When a balanced lifting arm reaches the top of its swing, the tail of its link comes down on a rubber pad. Design what holds that pad.
- It spans two steel side plates, 192 mm apart.
- The pad is 50 mm along the tail, 56 mm across it and 12 thick, glued on midway between the sides. Its centre is 130 mm behind the link's pivot, measured along the tail.
- The pad's back must lie parallel to the tail at the end of the swing, 42 mm below the tail's centreline.
- Load: 5.5 kN, with full air pressure on the lift cylinder and no load in the tool. Allow double for the blow.
- Indoors. 40 a year.

With the blow doubled, the bar carries 11 kN, spread over the pad's 56 mm at mid-span. Treated as resting freely on the sides, it sees 5.5 kN x (96 - 14) mm = 451 Nm.

A flat bar 50 mm wide and 20 thick has a section modulus of 3.3 cm³, so the stress is 135 MPa against the 225 that S235 yields at when over 16 mm thick. The welded ends lower it further. At 15 mm thick it would reach 240 MPa, which is too much.

The 50 mm width matches the pad, so the rubber is backed all over. The length is the full 192 mm between the sides. It is a plain rectangle, laser cut from 20 mm plate, with no holes, because the pad is glued and the ends are welded.

CAD program (CadQuery, mm):

```python
"""Stop bar."""

import cadquery as cq

HEAD_HALF = 105
HEAD_T = 9
HEAD_IN = HEAD_HALF - HEAD_T
HEAD_SPAN = 2 * HEAD_IN  # of what is welded between the sides
STOP_BAR = (50, 20)


result = cq.Workplane("XY").rect(STOP_BAR[0], HEAD_SPAN).extrude(STOP_BAR[1])
```
